Job: back up the rear edge of a quadcopter's lower deck against knocks when it lands tail first.

The deck is 4 mm thick. From the craft's centre, with x right and y forward, its tail edge is at y = -97 and is 32 mm wide. The piece lies against the deck's underside. Two M3 screws, at (±11, -92), pass up through piece and deck into pillars that also hold the upper deck, so the screw heads bear on your part. Nothing else is near it below the deck. An antenna sits just behind the tail edge, above the deck, so keep metal from reaching further back than the deck does. Mass matters. Yearly need: 1,000; dry outdoor use.

Since no metal may pass the deck's edge, this piece can't stand proud and be hit first. It thickens the edge instead. I make it 3 mm aluminium 6061-T6, flush with the deck at y = -97 and as wide, 32 mm, so a knock meets 7 mm of metal rather than 4.

It only needs to be deep enough to hold its two screws. It runs 10 mm forward at the sides, which leaves at least 3.4 mm of metal around each 3.2 mm hole, and it is hollowed to about 7.4 mm in the middle to save weight.

The outline is routed from sheet and anodised. All its corners are rounded by 3 mm or more, so one cutter goes round it in a single pass.

CAD program (FreeCAD, mm):

```python
"""Tail bumper. ."""

import math
import FreeCAD as App
import Part
from FreeCAD import Vector

M3_CLEAR = 3.2
BUMPER_T = 3
TAIL_POST = (11, -92)
TAIL_Y = -97
TAIL_X = 16


def pair(*points):
    return [(side * x, y) for x, y in points for side in (1, -1)]


def both_sides(half):
    """The corners of a right half, followed by their mirror images."""
    return half + [(-x, y, r) for x, y, r in reversed(half) if x]


def outline(corners):
    """A face with straight sides through corners (x, y, radius)."""
    turns = []
    for k, (x, y, r) in enumerate(corners):
        at = Vector(x, y, 0)
        back, on = ((Vector(*corners[j % len(corners)][:2], 0) - at).normalize() for j in (k - 1, k + 1))
        half = back.getAngle(on) / 2
        reach = r / math.tan(half)
        turns.append((at + back * reach, at + (back + on).normalize() * (r / math.sin(half) - r), at + on * reach))
    edges = []
    for k, (start, middle, end) in enumerate(turns):
        edges.append(Part.LineSegment(turns[k - 1][2], start).toShape())
        if corners[k][2]:
            edges.append(Part.Arc(start, middle, end).toShape())
    return Part.Face(Part.Wire(edges))


half = [(0, -90, 6), (8, -87, 3), (TAIL_X, -87, 4), (TAIL_X, TAIL_Y, 4)]
bumper = outline(both_sides(half)).extrude(Vector(0, 0, BUMPER_T))
for x, y in pair(TAIL_POST):
    bumper = bumper.cut(Part.makeCylinder(M3_CLEAR / 2, BUMPER_T, Vector(x, y, 0)))

result = bumper
Part.show(result)
```
